- Pivot between a presser foot and its holder. The foot comes off to the left for changing, and the pin leaves with it.
- Datum: the holder's left face, x to the right, mm.
- Foot: x = −9 to 0, reamed hole 8, with a sink 13 × 3 in its left face.
- Holder: reamed bore 8 from x = 0 to 10. The foot swings up to 8°; looseness shows directly in the leather's thickness.
- Latch: a plate 1.5 thick on the holder's right face, with a 5.4 wide slot that swings across the pin.
- A thumb screw's head begins at x = 17.5.
- Load: up to 225 N across the pin; feed drag pushes the foot against the holder.
- 300 needed yearly.

The pin must be fast in the foot and free in the holder, so one turned piece has two fits. The part in the foot is 8.04 mm for a press fit; the part in the holder is 7.98, only 0.02 under its bore, to keep the foot steady.

A 12.5 × 3 head seats in the sink, flush with the foot. At the other end a groove, 5 mm in diameter and 1.8 wide, takes the 1.5 mm latch. Feed drag already pushes the foot home, so the latch only stops it from sliding off. The pin ends at x = 13.5, well short of the thumb screw's head.

With 225 N acting 4.5 mm from the holder, bending is about 1,010/50 = 20 MPa. Free-cutting steel is enough and turns cleanly from bar. It is blackened against rust.

The part in OpenSCAD (millimetres):

```openscad
// Foot pin. It lies along z: z here is the brief's x, with 0 at the holder's left face.

$fn = 96;

PRESS = 0.04;
PLAY = 0.1;
CLOSE = 0.02;  // the pin's play in the holder's bore, and the foot's gap to the holder
EDGE_BREAK = 0.5;
HOLDER_X = 10;
FOOT_X = [-9, -CLOSE];
LATCH_T = 1.5;

head_r = 12.5 / 2;
press_r = (8 + PRESS) / 2;
pin_r = (8 - CLOSE) / 2;
groove_r = 5 / 2;

head_end = FOOT_X[0] + 3;
groove_start = HOLDER_X - 2 * PLAY;
groove_end = HOLDER_X + LATCH_T + PLAY;
pin_end = HOLDER_X + 3.5;

// The (r, z) contour of the stepped shaft. Outer edges are chamfered, but not those of grooves.
contour = [
    [0, FOOT_X[0]],
    [head_r - EDGE_BREAK, FOOT_X[0]],
    [head_r, FOOT_X[0] + EDGE_BREAK],
    [head_r, head_end - EDGE_BREAK],
    [head_r - EDGE_BREAK, head_end],
    [press_r, head_end],
    [press_r, -1],
    [pin_r, -1],
    [pin_r, groove_start],
    [groove_r, groove_start],
    [groove_r, groove_end],
    [pin_r, groove_end],
    [pin_r, pin_end - EDGE_BREAK],
    [pin_r - EDGE_BREAK, pin_end],
    [0, pin_end],
];

rotate_extrude() polygon(contour);
```
